The robot's left hand is a closed grey fist with a cuff, rigid and in one piece. It is held in the end of a white forearm that closes round it in two halves. Distances count along the forearm from its elbow end. The forearm's end face is at 41.7 mm, with an opening 30.2 mm across and 28.2 mm over two flats. The end wall is 1.2 mm thick at the flats and up to 1.65 mm elsewhere, and the room behind it is 33.4 mm across. The fist must not turn or come out. A child may pull with 90 N across the knuckles at 65 mm, and the fist is often the first thing to hit the floor, so it should be light and have no sharp edges. We will make 200,000 toys a year, with one fist each.

To be trapped by the forearm, the fist has a neck 30 mm across and 28 mm over its flats, with a flange 32.6 mm across behind the end wall. The flats carry the twist. The cuff, 36.4 mm across, covers the opening.

A solid fist would be heavy and would sink as it cools. A slide from the wrist therefore cores the cuff and the palm up to 64.5 mm and leaves walls of 1.2 to 2 mm round most of them; the cuff's rim, about 4.5 mm, the back of the hand, which grows to about 4 mm at the knuckles, and the fingers stay thicker. The neck is a ring about 1.2 mm thick, and 90 N x 23 mm bends it with only about 3 MPa.

The mould parts through the middle of the hand, so everything must draw to both sides. The fingers make this easy: two lie on each side, the outer one shorter, and the steps between them tell them apart without undercuts. Their outer edges are rounded by 0.6 mm.

ABS takes the falls.

The model, in CadQuery:

```python
"""Fist."""

import math
import cadquery as cq

RIB = 1.2
DRAFT = 1.0
CUFF, WRIST = (18.2, 41.8, 47.9), (15, 14)  # cuff: radius, from, to; wrist: radius, flats
PALM = [(-5.5, 47), (9, 47), (11.8, 62), (9, 67.5), (3, 67.5)]  # x, along the arm
FINGER = [(7.6, 61), (12.2, 62.5), (11.6, 69.4), (9.7, 71.8), (4.8, 76.6), (2.6, 77.5), (-3.4, 78.8), (-10, 78), (-10, 74.4), (-2.8, 74.5), (2.6, 72.6), (7, 68)]
KNUCKLES = [(8.4, 70.2), (2.9, 75), (-3.4, 76.6)]
KNUCKLE_GROOVES, THUMB_GROOVE, GROOVE_D = [(10.7, 70.7), (3.7, 77.2), (-4.6, 78.8)], (-12.2, 59.2), 1.7  # across the joints
PALM_PLATE = [(1, 47), (8.4, 47), (10.2, 59.5), (6.4, 61)]
THUMB = [(-11.4, 47), (-11.6, 58.6), (-14.6, 63.6), (-12, 71.8), (-7.7, 71), (-10, 64), (-7.2, 59), (-7, 47)]
THUMB_WEB = [(-8, 47), (-4, 47), (-0.8, 56), (-8, 56)]
FINGER_WIDTH, FINGER_SHORT, FINGER_STEP, THUMB_HALF = 5.8, -7.4, 0.4, 6
FRONT = cq.Plane.XZ()


def tan(angle):
    return math.tan(math.radians(angle))


def rect(x0, x1, y0, y1):
    return [(x0, y0), (x1, y0), (x1, y1), (x0, y1)]


def inset(points, by):
    """The outline with every side moved inward."""
    following = [*points[1:], points[0]]
    turn = math.copysign(1, sum(a[0] * b[1] - a[1] * b[0] for a, b in zip(points, following)))
    moved = []
    for a, p, b in zip([points[-1], *points], points, following):
        u = cq.Vector(p[0] - a[0], p[1] - a[1]).normalized()
        v = cq.Vector(b[0] - p[0], b[1] - p[1]).normalized()
        way = cq.Vector(-u.y - v.y, u.x + v.x) * (turn * by / (1 + u.dot(v)))
        moved.append((p[0] + way.x, p[1] + way.y))
    return moved


def outline(points, height, radius=0):
    wire = cq.Wire.makePolygon([cq.Vector(x, y, height) for x, y in points], close=True)
    return wire.fillet2D(radius, wire.Vertices()) if radius else wire


def pad(points, start, end, taper, plane=cq.Plane.XY(), radius=0):
    """An outline drawn from start to end along the plane's normal; it narrows on the way by the taper."""
    lean = abs(end - start) * tan(taper)
    near = outline(points, start, radius)
    far = outline(inset(points, lean), end, radius and max(radius - lean, 0.3))
    place = cq.Location(plane)
    return cq.Solid.makeLoft([near.moved(place), far.moved(place)], True)


def turned(profile, at):
    """A profile of (radius, height) revolved about the front's normal."""
    plane = cq.Plane(origin=(at[0], 0, at[1]), xDir=(1, 0, 0), normal=(0, 0, -1))
    return cq.Workplane(plane).polyline(profile).close().revolve(360, (0, 0), (0, 1)).val()


def peg(d, start, end, at, taper):
    """A round peg, or the pin for a hole, d across at its start."""
    return turned([(0, start), (d / 2, start), (d / 2 - abs(end - start) * tan(taper), end), (0, end)], at)


def flatted(radius, flats, start, end):
    """A round shank with two flats, which carry torque."""
    shank = cq.Workplane("XY", origin=(0, 0, start)).circle(radius).extrude(end - start)
    return shank.intersect(cq.Workplane("XY").box(60, 2 * flats, 200))


def turned_back(half):
    """Back halves are drawn like front halves, then mirrored about the parting."""
    return half.mirror("XZ")


def fist_core():
    """The room in cuff and palm, open toward the forearm."""
    _, start, end = CUFF
    radius, bottom, top = WRIST[0] - RIB, start - 5, end - 1.2
    cuff = (
        cq.Workplane("XZ")
        .polyline([(0, bottom), (radius, bottom), (radius - (top - bottom) * tan(DRAFT), top), (0, top)])
        .close()
        .revolve(360, (0, 0), (0, 1))
        .intersect(cq.Workplane(obj=pad(rect(-20, 20, RIB - WRIST[1], WRIST[1] - RIB), bottom, end, DRAFT)))
    )
    palm = (
        cq.Workplane("XZ")
        .polyline([(-3.6, 45), (7.6, 45), (7.4, 64.5), (3.6, 64.5)])
        .close()
        .extrude(12, both=True)
        .intersect(cq.Workplane(obj=pad(rect(-20, 20, -9.9, 9.9), 45, 70, DRAFT)))
    )
    return cuff.union(palm)


def digit(points, start, end):
    """A finger, thumb or palm from the parting outward, with its edges rounded."""
    solid = pad(points, start, end, DRAFT, FRONT, 1.2)
    return cq.Workplane(obj=solid).faces("<Y").edges().fillet(0.6).val()


radius, start, end = CUFF

# fingers
outer = inset([(max(x, FINGER_SHORT), z) for x, z in FINGER], 0.45)
knuckles = [peg(1.9, 2 * FINGER_WIDTH - 1.5, 2 * FINGER_WIDTH - 0.5, at, 12) for at in KNUCKLES]
grooves = [peg(GROOVE_D, -1, 2 * FINGER_WIDTH, at, -DRAFT) for at in (*KNUCKLE_GROOVES, THUMB_GROOVE)]
fingers = digit(FINGER, 0, FINGER_WIDTH).fuse(digit(outer, 0, 2 * FINGER_WIDTH - 0.9), *knuckles).cut(*grooves[:-1])

# palm and thumb
hand = [digit(PALM, 0, 2 * FINGER_WIDTH), digit(THUMB, 0, THUMB_HALF).cut(grooves[-1]), pad(THUMB_WEB, 0, RIB, DRAFT, FRONT)]
hand.append(pad(PALM_PLATE, 2 * FINGER_WIDTH - 0.1, 2 * FINGER_WIDTH + 0.4, 20, FRONT))
for at, d, face in (((7.6, 63.6), 6.2, 2 * FINGER_WIDTH), ((-9.2, 53.6), 3.2, THUMB_HALF)):
    hand.append(turned([(0, face - 1), (d / 2, face - 1), (d / 2 - 0.2, face + 0.7), (d / 3, face + 0.7), (d / 4, face + 0.4), (0, face + 1)], at))
half = hand[0].fuse(*hand[1:])
front = half.fuse(fingers)
back = turned_back(half.fuse(fingers.translate(cq.Vector(0, 0, -FINGER_STEP))))

# cuff and wrist
cuff = (
    cq.Workplane("XZ")
    .moveTo(0, start - 0.05)
    .lineTo(13.5, start - 0.05)
    .lineTo(17.5, start + 0.3)
    .lineTo(17.7, start + 1.2)
    .lineTo(17, start + 1.7)
    .lineTo(17.7, start + 2.2)
    .spline([(radius, start + 3.9), (16.6, end - 0.2)], includeCurrent=True)
    .lineTo(0, end + 1)
    .close()
    .revolve(360, (0, 0), (0, 1))
)
flange = (
    cq.Workplane("XZ")
    .polyline([(0, start - 3.9), (16.3, start - 3.2), (16.3, start - 2.1), (0, start - 1)])
    .close()
    .revolve(360, (0, 0), (0, 1))
    .intersect(flatted(17, 15.4, 30, 50))
)

fist = (
    cuff.union(flatted(*WRIST, start - 3.4, start + 0.5))
    .union(flange)
    .union(cq.Workplane("XY").newObject([front, back]))
    .cut(fist_core())
)

result = fist
```
